Design the bolt that pulls a two-bar tube clamp shut and swings aside to open it. All distances are from its pivot axis.

Requirements:
- It turns on a 5 mm pin in a fork 8.15 mm wide. The fork's round end lies 9.5 mm from the pin, and the bar's back face 7.5 mm behind it.
- It crosses the second bar, from 7.5 to 22.5 mm, through an 8.1 mm hole or an 8.15 mm open slot.
- A 1.6 mm washer follows, so the nut bears at 24.1 mm. The nut is M8, tapped through its 17 mm length, and backs off about 2.2 mm to free the clamp.
- The pull is 3 kN, set by hand.
- Both bars are kept level by the fit of this bolt.
- It is used in damp vans and plant rooms.
- Two per tool, 10,000 a year.

The slot and the nut fix an 8 mm shank. The head is 10 mm round with flats 8 mm apart, so it has 0.15 mm of play in the fork and keeps the bars level. It ends 5 mm behind the pin, inside the bar.

The hole is 5.1 mm, for a free turn on the pin. Beside it about 30 mm² of steel remains, and 3000/30 gives 100 MPa, so the eye is strong enough at this size.

The tip stands 37 mm from the pin. That puts nearly 12 mm of thread in the nut after the 1 mm lead. The thread covers the last 20 mm, so the nut has thread to run on as the clamp closes.

Cold heading suits 10,000 a year, as the head is well under twice the wire's diameter. The bolt is 23MnB4 with a rolled thread and a drilled eye, then zinc-plated.

The part in OpenSCAD (millimetres):

```openscad
// Swing bolt.

$fn = 96;

CHAMFER = 0.5;
PIN_D = 5;
PIN_HOLE = PIN_D + 0.1;  // through the eye
BOLT_D = 8;
EYE_D = 10;
EYE_T = 8;
EYE_BACK = 5;
EYE_FRONT = 5.5;
BOLT_TIP = 37;
BOLT_LEAD = 1;

// Half section of a swing bolt along z, from the pin.
module bolt_section() {
    r = BOLT_D / 2;
    eye = EYE_D / 2;
    polygon([
        [0, -EYE_BACK],
        [eye - CHAMFER, -EYE_BACK],
        [eye, CHAMFER - EYE_BACK],
        [eye, EYE_FRONT],
        [r, EYE_FRONT + eye - r],
        [r, BOLT_TIP - BOLT_LEAD],
        [r - BOLT_LEAD, BOLT_TIP],
        [0, BOLT_TIP]
    ]);
}

module swing_bolt() {
    difference() {
        rotate_extrude() bolt_section();

        // the flats of the eye
        for (y = [-EYE_T, EYE_T])
            translate([0, y, 0])
                cube([EYE_D, EYE_T, 2 * EYE_D], center = true);

        rotate([90, 0, 0])
            cylinder(d = PIN_HOLE, h = 2 * EYE_T, center = true);
    }
}

swing_bolt();
```
